- Holds the battery holder of a small two-wheeled robot up behind its motor, and carries a feeler arm.
- Datum: the axle; y to the rear, z up, x along the axle.
- Chassis: open at the rear, y = −11 to 9.5. Inner walls are 22 mm apart, with ledges 1.5 mm wide along both at z = −3.3. An M2 standoff ends at y = −7, z = −2.3. The 3 mm axle crosses at y = z = 0.
- Holder: 24 mm wide and 52 mm long, its back sloping up to the rear at 59 degrees. M2 screws meet its back at y = 25.4, z = 49.7 and y = 34.2, z = 64.3.
- Feeler arm: M2 screw at y = 17, z = 17.6 on a rear face 5 degrees off upright.
- Loads: 31 g of cells and holder; 0.4 N upward from the arm at y = 39. In use the whole robot leans about 6 degrees to the rear.
- 1,000 a year.

The faces to be joined lie in one plane of bending, so a single strip can reach them all. It is die-cut from 1 mm PVC, bent hot at three corners and drilled.

The first leg lies on the chassis ledges. There it widens to 21.5 mm, which leaves 0.25 mm a side between the walls, and a 1 mm blunt point leads it in. Its top stays 0.8 mm below the axle. The strip then rises at 60, 85 and 59 degrees, the last two legs being the seats for arm and holder.

Above the foot it is 20 mm wide. With the arm unloaded, the cells and holder hang about 21 mm behind the lowest bend: 0.30 N × 21 mm / 3.3 mm³ = 1.9 MPa. A hard push on the cells would stress it far more, so they should be pinched in, not pressed.

CAD program (CadQuery, mm):

```python
"""Mast. Its origin is the tip of the foot's blunt point, halfway through the thickness: y = -11, z = -2.8 from the axle. The axes run as in the brief."""

import math
import cadquery as cq

PVC = 1  # thickness of the strip
M2_CLEAR = 2.2
CHASSIS_FRONT = -11
MAST_HOLE_Y = -7
MAST_W, MAST_FRONT = 20, CHASSIS_FRONT
MAST_FOOT = (21.5, 18.5, 1)  # width and length where it fills the chassis from wall to wall, and its blunt point, which leads it in
MAST_LEGS, MAST_RADII = [(21, 0), (11, 60), (30, 85), (39, 59)], [2, 4, 10]
ARM_SCREW_AT = 11  # up the mast's third leg
HOLDER_OVERHANG, HOLDER_SCREWS = 2.5, (17.5, 34.5)


def polar(length, degrees):
    return cq.Vector(length * math.cos(math.radians(degrees)), length * math.sin(math.radians(degrees)), 0)


def on_leg(legs, k, at):
    """A place on the middle plane of a strip's leg k, in the strip's own frame: y along the leg, z square to it."""
    first = legs[0][1]
    spot = sum((polar(length, heading - first) for length, heading in legs[:k]), polar(at, legs[k][1] - first))
    return cq.Location((0, spot.x, spot.y), (1, 0, 0), legs[k][1] - first)


def strip_section(legs, radii, thickness):
    """The edge of a bent strip that starts at the origin along the sketch's x."""
    turns = [b[1] - a[1] for a, b in zip(legs, legs[1:])]
    setbacks = [0, *((r + thickness / 2) * math.tan(math.radians(abs(t) / 2)) for r, t in zip(radii, turns)), 0]
    sides = []
    for side in (thickness / 2, -thickness / 2):
        corner, flats = cq.Vector(0, 0, 0), []
        for k, (length, heading) in enumerate(legs):
            way = heading - legs[0][1]
            flats.append([corner + polar(side, way + 90) + polar(s, way) for s in (setbacks[k], length - setbacks[k + 1])])
            corner += polar(length, way)
        sides.append(flats)
    there, back = sides[0], [flat[::-1] for flat in reversed(sides[1])]

    section = cq.Workplane("YZ").moveTo(there[0][0].x, there[0][0].y)
    for flats in (there, back):
        if flats is back:
            section = section.lineTo(back[0][0].x, back[0][0].y)
        for k, (start, end) in enumerate(flats):
            if k:
                section = section.tangentArcPoint((start.x, start.y), relative=False)
            section = section.lineTo(end.x, end.y)
    return section.close()


MAST_HOLES = [(0, MAST_HOLE_Y - MAST_FRONT, 0, M2_CLEAR), (2, ARM_SCREW_AT, 0, M2_CLEAR), *[(3, y - HOLDER_OVERHANG, 0, M2_CLEAR) for y in HOLDER_SCREWS]]
head_w, head_l, nose = MAST_FOOT

strip = strip_section(MAST_LEGS, MAST_RADII, PVC).extrude(MAST_W / 2, both=True)
strip = strip.union(cq.Workplane("XY").box(head_w, head_l, PVC, centered=(True, False, True)))

beside_nose = (
    cq.Workplane("XY")
    .polyline([(0, 0), (head_w / 2, nose), (head_w / 2, 0)])
    .close()
    .extrude(PVC, both=True)
)
strip = strip.cut(beside_nose).cut(beside_nose.mirror("YZ"))

for leg, at, x, d in MAST_HOLES:
    place = cq.Plane(on_leg(MAST_LEGS, leg, at))
    strip = strip.cut(cq.Workplane(place).moveTo(x, 0).circle(d / 2).extrude(PVC, both=True))

result = strip
```
